Design the case of a robot's largest joint, 6,000 a year. Heights count from its output face, angles from the side port, anticlockwise seen from the lid. The case begins at 8 mm, clear of the turning flange. A 142 mm gear seats at 52 mm under twelve M5 screws on a 130 mm circle, from 0°. A 4 mm hex driver must pass halfway between. A 110 mm stator sits from 59.5 to 89.5 mm, its leads at −120°. The port's face, 86.7 mm out and 89.3 mm up, takes a 116 mm pilot 7 mm long, twelve M6 on 130 mm, 15° off the axis, and an M3 cross screw 4 mm behind, lid side. Three 3.2 mm wires and their plug, 13.8 mm across its corners, pass from the port to the lid side. At 112.5 mm, M3 studs at 65.5 mm radius, ±30°, ±90° and ±150°, and a 3 mm dowel at −60° hold a plate. A 5.9 mm brake pin slides at 59.5 mm radius, 60°, its collar resting at 94 mm and its spring seated at 82 mm. The 151 mm lid's seam crosses the axis at 142.2 mm, sloping 19° up toward the port. Stops reach 587 N m.

Two drafted hollows, one from the lid and one from the port, make this a die casting in A380, and 6,000 a year carry the tool. A third core, from the output end, opens the bores for gear and stator; it needs draft and machining stock, which the model, drawn at finished size, leaves out. The precise seats are machined afterwards.

Gear and stator seats are bored from the output end, 142 mm and then 110 mm, so one setting keeps the motor true to the gear. A lip 1.5 mm deep stops the stator at 89.5 mm. The stator sits in a sleeve with a 3.2 mm wall, tied to the barrel by ribs that also carry the gear screws and the posts. The pin's guide is a boss on the sleeve. A notch in the sleeve lets the motor leads out.

Each port screw has a round boss, 9.5 mm at the face, on a drafted rib. Twelve M6 at 7 kN hold 12 × 7 kN × 0.15 × 0.065 m = 819 N m by friction, above the 587 N m stop. Between the gear screws, 5.2 mm holes pass the driver.

The model, in FreeCAD:

```python
"""Large housing."""

import math
import FreeCAD as App
import Part
from FreeCAD import Vector

PITCH = {3: 0.5, 5: 0.8, 6: 1}
LIP = 8
PILOT_DEEP = 7
PRESS = 0.012
ALIGN_AT = 4  # alignment screw, behind the port's face
DRAFT, PORT_DRAFT = 1, 0.55
LID_SKIRT = 3.2
GASKET_SET = 2
WINDING_RIM = 2.2
PIN_BORE, PIN_SHANK, PIN_POCKET_D, PIN_POCKET = 6.1, 10, 3.8, 4
PIN_COLLAR, PIN_FILLET, PIN_BOSS = 2.5, 0.4, 10
SPRING_FITTED = 6
DOWEL_D, DOWEL_DEEP = 3, 5.5

# Its axis is z, from the output face toward the lid; its side port looks along +x.
d, port_z, port_x, top, seam, slope = 151, 89.3, 86.7, 178, 141, 19
post_r, posts = 65.5, [30, -30, 90, -90, 150, -150]  # angle of each lid screw
wall, web, rib_wide, screws, pcd, m, thread, access, pilot = 3.2, 3, 6, 12, 130, 6, 11.5, 5.2, 116
gear_d, out_z, spline, race, brim, end_plate, gear_m = 142, 9, 18, 16, 3, 5, 5
motor_d, stack, winding = 110, 30, 6
pin_angle, phase_angle, dowel_angle, wire, lead = 60, -120, -60, 3.2, 2.6
POST_WIDE = 6
PORT_WALL = 2.4
PORT_FLOOR = 2
GEAR_BOSS = 9
PORT_BOSS = 9.5

r, port_r = d / 2, d / 2 - 2
rim_z = seam + LID_SKIRT - GASKET_SET
gear_angles = [180 + 360 * k / screws for k in range(screws)]
flange_angles = [a + 180 / screws for a in gear_angles]
seat_z = out_z + spline + race + 1 + brim + end_plate
stack_top = seat_z + 1.5 + winding + stack
brake_z = stack_top + winding + 1
sleeve_r, sleeve_top = motor_d / 2 + wall, brake_z - PIN_COLLAR
carrier_z = brake_z + 16
pin_r = motor_d / 2 + 4.5
spring_seat = PIN_SHANK - PIN_POCKET + SPRING_FITTED

Z = Vector(0, 0, 1)
FLIP = App.Placement(Vector(), App.Rotation(Vector(1, 0, 0), 180))
# The side port's face, with z pointing out of it.
port = App.Placement(Vector(port_x, 0, port_z), App.Rotation(Vector(0, 1, 0), 90))


def tan(degrees):
    return math.tan(math.radians(degrees))


def half_section(points):
    """The face of a round piece, from (radius, z)."""
    return Part.Face(Part.makePolygon([Vector(x, 0, z) for x, z in points + points[:1]]))


def polar(radius, angle, z=0):
    return App.Placement(Vector(), App.Rotation(Z, angle)) * App.Placement(Vector(radius, 0, z), App.Rotation())


def hole(place, d, depth, sink=0, pointed=False):
    """A drilled hole that enters at place and runs along its -z."""
    mouth = d / 2
    points = [(0, -depth - 0.3 * d * pointed), (mouth, -depth)]
    points += [(mouth, mouth - sink / 2), (sink / 2 + 0.2, 0.2)] if sink else [(mouth, 0.2)]
    return half_section(points + [(0, 0.2)]).revolve(Vector(), Z, 360).transformed(place.toMatrix())


def tapped(place, m, length):
    pitch = PITCH[m]
    core, depth = round(m - pitch, 1) / 2, length + 2 * pitch
    points = [(0, -depth), (core, -depth), (core, -length), (m / 2, -length), (m / 2, 0.2), (0, 0.2)]
    return half_section(points).revolve(Vector(), Z, 360).transformed(place.toMatrix())


def drafted_rib(inner, outer, wide, top, foot, angle, draft=DRAFT):
    """A rib along that angle with a round inner end, of that width at its top and wider toward its foot."""
    wires = []
    for z in (top, foot):
        half, centre = wide / 2 + abs(z - top) * tan(draft), inner + wide / 2
        corners = [Vector(centre, -half, z), Vector(outer, -half, z), Vector(outer, half, z), Vector(centre, half, z)]
        nose = Part.Arc(corners[3], Vector(centre - half, 0, z), corners[0]).toShape()
        wires.append(Part.Wire([Part.makeLine(a, b) for a, b in zip(corners, corners[1:])] + [nose]))
    return Part.makeLoft(wires, True, True).rotated(Vector(), Z, angle)


def rectangle(wide, high, z):
    x, y = wide / 2, high / 2
    return Part.makePolygon([Vector(-x, -y, z), Vector(x, -y, z), Vector(x, y, z), Vector(-x, y, z), Vector(-x, -y, z)])


def rounded_square(wide, corner, z):
    flat = wide / 2 - corner
    arcs = [Part.makeCircle(corner, Vector(x, y, z), Z, a, a + 90)
            for x, y, a in ((flat, flat, 0), (-flat, flat, 90), (-flat, -flat, 180), (flat, -flat, 270))]
    edges = []
    for before, arc in zip(arcs[-1:] + arcs[:-1], arcs):
        edges += [Part.makeLine(before.Vertexes[-1].Point, arc.Vertexes[0].Point), arc]
    return Part.Wire(edges)


def port_neck():
    """The side port's outside: round at its face, flaring into the barrel."""
    dip, count = 0.15, 32

    def rib(t):
        points = []
        for k in range(count):
            a = math.radians(180 + k * 360 / count)
            flare = 1.4 + r / 12 * math.sin(2 * a) ** 2 + (port_z - port_r - LIP - 3) * min(math.cos(a), 0) ** 4
            y, z = ((port_r + flare * t * t) * f(a) for f in (math.sin, math.cos))
            proud = (math.hypot(port_x, port_r * math.sin(a)) - r + dip) * (1 - t) ** 2 - dip
            points.append(Vector(math.sqrt((r + proud) ** 2 - y * y), y, port_z + z))
        return points

    rows = [rib(k / 4) for k in range(5)]
    rows.append([Vector(0, 0.9 * p.y, port_z + 0.9 * (p.z - port_z)) for p in rows[4]])
    wires = []
    for row in rows:
        curve = Part.BSplineCurve()
        curve.interpolate(Points=row, PeriodicFlag=True, Parameters=[float(k) for k in range(count + 1)])
        wires.append(Part.Wire([curve.toShape()]))
    skin = Part.makeLoft(wires[:5], False, False, False, 8).Faces + Part.makeLoft(wires[4:], False, True).Faces
    shell = Part.makeCompound([Part.Face(wires[0])] + skin + [Part.Face(wires[5])])
    shell.sewShape()
    neck = Part.makeSolid(shell.Shells[0])
    if not neck.isValid():
        neck.fix(1e-7, 1e-7, 1e-7)
    return neck


def housing_skin():
    barrel = Part.makeCylinder(r, top, Vector(0, 0, LIP)).rotated(Vector(), Z, 180)
    alignment_pad = Part.makeCone(3.7, 3.1, 1.6, Vector(port_x - ALIGN_AT, 0, port_z + port_r - 1))
    above = Part.makeBox(400, 400, 200, Vector(-200, -200, 0))
    above.Placement = App.Placement(Vector(0, 0, rim_z), App.Rotation(Vector(0, 1, 0), -slope)) * above.Placement
    return barrel.fuse(port_neck()).fuse(alignment_pad).cut(above)


def wall_inside(z):
    """Radius of the barrel's drafted inside."""
    return r - wall - (rim_z + r * tan(slope) - z) * tan(DRAFT)


def gear_bore():
    """Seats of the gear and of the stator, from the output end."""
    stop = motor_d / 2 - WINDING_RIM + 0.7
    return half_section([
        (0, LIP), (gear_d / 2 + 0.5, LIP), (gear_d / 2, LIP + 0.5), (gear_d / 2, seat_z), (motor_d / 2 + 0.5, seat_z),
        (motor_d / 2, seat_z + 0.5), (motor_d / 2, stack_top), (stop, stack_top), (stop, sleeve_top), (0, sleeve_top),
    ]).revolve(Vector(), Z, 360)


def lid_room():
    """The hollow on the lid side, round the stator's sleeve, its ribs and the posts"""
    floor, high, webs = seat_z + wall + 0.5, top + 20, posts + [dowel_angle]
    room = half_section([
        (0, sleeve_top), (sleeve_r, sleeve_top), (sleeve_r + (sleeve_top - floor) * tan(DRAFT), floor),
        (wall_inside(floor), floor), (wall_inside(high), high), (0, high),
    ]).revolve(Vector(), Z, 360)
    rims = [e for e in room.Edges if isinstance(e.Curve, Part.Circle) and abs(e.CenterOfMass.z - floor) < 0.01]
    room = room.makeFillet(1.2, rims).rotated(Vector(), Z, posts[0])  # the seam lies in a web
    room = room.cut([drafted_rib(sleeve_r - GEAR_BOSS, r, GEAR_BOSS, seat_z + 2 * gear_m + 6, floor - 1, a) for a in gear_angles])
    room = room.cut([drafted_rib(post_r - POST_WIDE / 2, r, POST_WIDE, carrier_z, floor - 1, a) for a in webs])
    room = room.cut([drafted_rib(sleeve_r - web, r, web, sleeve_top, floor - 1, a) for a in webs])
    return room.cut(drafted_rib(-pin_r - PIN_BOSS / 2, 3 - sleeve_r, PIN_BOSS, sleeve_top, floor - 1, pin_angle + 180))


def lead_notch():
    """Notch for the motor's leads"""
    wide, high, deep = 2 * wall + 3, 3 * lead + 4, sleeve_top + 1 - stack_top - 0.4
    less = 2 * deep * tan(3)
    notch = Part.makeLoft([rectangle(wide, high, 0), rectangle(wide - less, high - less, -deep)], True, True)
    return notch.transformed(polar(motor_d / 2, phase_angle, sleeve_top + 1).toMatrix())


def port_room():
    """The hollow of the side port, with a rib for each screw"""
    inner, barrel = port_r - PORT_WALL, gear_d / 2 + PORT_FLOOR
    deep = port_x - math.sqrt(barrel ** 2 - (inner - 3) ** 2)
    room = Part.makeCone(inner - deep * tan(PORT_DRAFT), inner, deep, Vector(0, 0, -deep)).rotated(Vector(), Z, 180)
    ribs = [(a, rib_wide) for a in flange_angles] + [(180, 6)]
    room = room.cut([drafted_rib(pilot / 2 - 1, port_r, wide, 0, -deep - 1, a, PORT_DRAFT) for a, wide in ribs])
    # a round boss in each rib
    boss = Part.makeCone(PORT_BOSS / 2 + deep * tan(PORT_DRAFT), PORT_BOSS / 2, deep, Vector(0, 0, -deep))
    room = room.cut([boss.transformed(polar(pcd / 2, a).toMatrix()) for a in flange_angles])
    core = half_section([(0, 0), (-barrel, 0), (-barrel, seat_z), (-wall_inside(top) - PORT_FLOOR - 0.1, top), (0, top)])
    return room.transformed(port.toMatrix()).cut(core.revolve(Vector(), Z, 360))


def wire_window():
    """A window for the wires, from the side port into the barrel"""
    wide, corner, deep = 9 * wire, 2 * wire, port_x - PILOT_DEEP - (r - wall - 4)
    less = deep * tan(3)
    window = Part.makeLoft([rounded_square(wide, corner, 0), rounded_square(wide - 2 * less, corner - less, -deep)], True, True)
    place = port * App.Placement(Vector(-2 * wire, 0, -PILOT_DEEP), App.Rotation())
    return window.transformed(place.toMatrix())


def alignment_thread():
    radius = port_r + 0.6
    place, thick = App.Placement(Vector(port_x - ALIGN_AT, 0, port_z + radius), App.Rotation()), radius - pilot / 2
    return [hole(place, 3.2, thick - 7), tapped(place, 3, thick + 1)]


def housing_holes():
    """Gear screws, ways for the driver, posts, the carrier's dowel, brake pin and alignment screw."""
    pin = polar(pin_r, pin_angle, sleeve_top)
    return [*(tapped(polar(pcd / 2, a, seat_z) * FLIP, gear_m, 2 * gear_m + 1.5) for a in gear_angles),
            *(hole(polar(pcd / 2, a, seat_z) * FLIP, access, wall + 2) for a in flange_angles),
            *(tapped(polar(post_r, a, carrier_z), 3, 6) for a in posts),
            hole(polar(post_r, dowel_angle, carrier_z), DOWEL_D - PRESS, DOWEL_DEEP + 1),
            hole(pin, PIN_BORE, PIN_SHANK + 0.5, sink=PIN_BORE + 2 * PIN_FILLET, pointed=True),
            hole(pin, PIN_POCKET_D, spring_seat),
            *alignment_thread()]


housing = housing_skin()
housing = housing.cut(lid_room()).cut(lead_notch())
housing = housing.cut(port_room()).cut(wire_window())
housing = housing.cut(gear_bore())
housing = housing.cut(hole(port, pilot, PILOT_DEEP + 0.5, sink=pilot + 1))
face_threads = [tapped(port * polar(pcd / 2, a), m, thread) for a in flange_angles]
housing = housing.cut(face_threads + housing_holes())

result = housing.removeSplitter()
Part.show(result)
```
